- What it does: spreads spray liquid from two solenoid valves to four nozzles, at the foot of a tube that hangs below a drone's motor.
- Datum: the hanging tube's axis, z = 0 at the height of the liquid's way, x across.
- Tube: 22 mm outside, from above, its end at z = -4. It carries no liquid.
- Valves: upright at x = ±31, each with an M10 stud 20 mm long that seals at z = 26. Each must serve only the two nozzles on its own side.
- Nozzles: at x = ±62 and ±100, mouths at z = -25. Quarter-turn caps fit a 20 mm neck with two lugs that stand out 2 mm, 5 to 9 mm above the mouth.
- Pressure 4 bar, about 0.9 litres a minute a side. Pesticide and fertiliser.
- Needed: 60,000 a year.

Glass-filled nylon takes the chemicals, and moulding gives sockets, necks and lugs in one shot. Only the two M10 ports are tapped afterwards.

The liquid's way is cored from each end, 8.4 mm wide at the mouth with half a degree of draft. Each core stops 15 mm from the middle, so the two sides never join, and 3.9 mm of nylon stands between the channel and the tube's socket. The open ends are left for glued plugs.

The body is a bar 15 mm thick at its ends and slimmer toward the middle, which follows the tapering cores and keeps the wall near 3 mm. At 4 bar the stress is negligible; moulding and handling set that wall.

A passage about 4 mm wide leads from the channel into each nozzle neck. The valve ports are bosses 16.2 mm across, which leaves 3.1 mm round the thread. The tube's socket is 46 mm deep for glue, since the whole lance hangs from it.

The part in build123d (millimetres):

```python
"""Lance manifold."""

import math
from collections import namedtuple
from functools import cache
from build123d import *

DRAFT = 2
STEM_D = 22
NOZZLE_D = 20
NOZZLE_DROP = 25
NOZZLE_LUG = 2
NOZZLE_LUG_Z = (5, 9)
NOZZLE_BORE = 12
VALVE_Y = 31
VALVE_PORT = 10
VALVE_STUD = 20
LANCE_NOZZLES = (62, 100)
LANCE_HALF = 113
LANCE_BORE = 8.4
PITCH = {3: 0.5, 4: 0.7, 5: 0.8, 6: 1, 10: 1.5}
UP, DOWN = (0, 0, 1), (0, 0, -1)
Bore = namedtuple("Bore", "at along d depth tap thread ream", defaults=(0, 0, 0))


def tan(a):
    return math.tan(math.radians(a))


def facing(at, z, x=None):
    return Plane(origin=at, z_dir=z, x_dir=x)


def outline(points, radius=0):
    """A polygon; a third number rounds that corner."""
    with BuildSketch() as sketch:
        Polygon(*[p[:2] for p in points], align=None)
        for p in points:
            if r := p[2] if len(p) > 2 else radius:
                fillet(sketch.vertices().sort_by_distance((*p[:2], 0))[0], r)
    return sketch.sketch


def oblong(x0, x1, y0, y1, radius=0):
    return outline([(x0, y0), (x1, y0), (x1, y1), (x0, y1)], radius)


def pad(sketch, z0, z1, draft=0, on=Plane.XY, mode=Mode.ADD):
    """Extrudes a sketch from z0 to z1 of a plane, narrowing by the draft."""
    way = Vector(0, 0, z1 - z0)
    prisms = extrude(sketch.faces(), way.length, dir=way.normalized(), mode=Mode.PRIVATE).solids()
    if draft:
        prisms = [p.draft([f for f in p.faces() if abs(f.normal_at().Z) < 0.5], facing((0, 0, 0), way), draft) for p in prisms]
    add([on * (Pos(0, 0, z0) * p) for p in prisms], mode=mode)


def turned(profile, on=Plane.XY, mode=Mode.ADD):
    """Revolves (radius, height) points about a plane's normal."""
    return revolve(on * (Plane.XZ * outline(profile).face()), Axis(on.origin, on.z_dir), mode=mode)


def bosses(points, d, z0, z1, draft=DRAFT, on=Plane.XY, mode=Mode.ADD):
    """Round posts, d across at z0 and narrowing toward z1."""
    h, way = abs(z1 - z0), on.z_dir * math.copysign(1, z1 - z0)
    planes = [facing(on.from_local_coords((x, y, z0)), way, on.x_dir.rotate(Axis((0, 0, 0), way), 37)) for x, y in points]
    add([Solid.make_cone(d / 2, d / 2 - h * tan(draft), h, p) if draft else Solid.make_cylinder(d / 2, h, p) for p in planes], mode=mode)


def cored(points, d, z0, z1, draft=DRAFT, on=Plane.XY):
    bosses(points, d, z0, z1, draft, on, Mode.SUBTRACT)


def tapped(at, along, size, thread):
    return Bore(at, along, round(size - PITCH[size], 1), thread + 2 * PITCH[size], size, thread)


def drill(holes):
    """Cuts holes with their drill points; threads are plain at the major diameter."""
    tools = []
    for h in holes:
        r, thread = (h.ream or h.d) / 2, [(h.tap / 2, 0), (h.tap / 2, h.thread), (h.d / 2, h.thread)]
        section = outline([(0, 0), *(thread if h.tap else [(r, 0)]), (r, h.depth), (0, h.depth + 0.3 * h.d)])
        tools.append(facing(h.at, h.along) * Solid.revolve(Plane.XZ * section.face(), 360, Axis.Z))
    add(tools, mode=Mode.SUBTRACT)


LANCE_FOOT = -4
CUP_TOP = 26
SOCKET_TOP = 42


def valve_port(x, y):
    return tapped((x, y, CUP_TOP), DOWN, VALVE_PORT, VALVE_STUD + 2)


def nozzle_lugs(x):
    for way in (-1, 1):
        pad(oblong(x - NOZZLE_D / 2 - NOZZLE_LUG + 0.1, x + NOZZLE_D / 2 + NOZZLE_LUG - 0.1, *(z - NOZZLE_DROP for z in NOZZLE_LUG_Z)), 0, way * NOZZLE_D / 8, 1, Plane.XZ)


MANIFOLD_HOLES = [valve_port(s * VALVE_Y, 0) for s in (-1, 1)]


@cache
def manifold_moulding():
    """Two separate channels, each from a valve to a pair of outlets."""
    outlets, floor = [(s * x, 0) for s in (-1, 1) for x in LANCE_NOZZLES], LANCE_FOOT
    with BuildPart() as manifold:
        turned([(0, -LANCE_HALF), (7.5, -LANCE_HALF), (6.3, 0), (7.5, LANCE_HALF), (0, LANCE_HALF)], Plane.YZ.rotated((40, 0, 0)))
        turned([(0, floor - 3.5), (STEM_D / 2 + 3, floor - 3, 3), (STEM_D / 2 + 3, SOCKET_TOP), (0, SOCKET_TOP)], Plane.XY.rotated((0, 0, 50)))
        for s in (-1, 1):
            turned([(0, -1), (5.5, -1), (8.1, 5), (8.1, CUP_TOP), (0, CUP_TOP)], facing((s * VALVE_Y, 0, 0), UP, (1, 1, 0)))
        for x, _ in outlets:
            turned([(0, -NOZZLE_DROP), (NOZZLE_D / 2, -NOZZLE_DROP), (NOZZLE_D / 2, -8), (5.5, 0), (0, 0)], facing((x, 0, 0), UP, (1, 1, 0)))
            nozzle_lugs(x)
        cored([(0, 0)], STEM_D + 0.9, SOCKET_TOP, floor, 0.5)
        cored([(-VALVE_Y, 0), (VALVE_Y, 0)], 8.4, CUP_TOP, 0, 2.5)
        for x, _ in outlets:
            turned([(0, -NOZZLE_DROP), (NOZZLE_BORE / 2, -NOZZLE_DROP), (NOZZLE_BORE / 2 - 0.2, -9), (2.2, -5), (2, -1), (0, -1)], facing((x, 0, 0), UP, (1, 1, 0)), Mode.SUBTRACT)
        for s in (-1, 1):
            cored([(0, 0)], LANCE_BORE, s * LANCE_HALF, s * 15, 0.5, Plane.YZ)
    return manifold.part


blank = manifold_moulding()
holes = MANIFOLD_HOLES

with BuildPart() as piece:
    add(blank)
    drill(holes)

result = piece.part
```
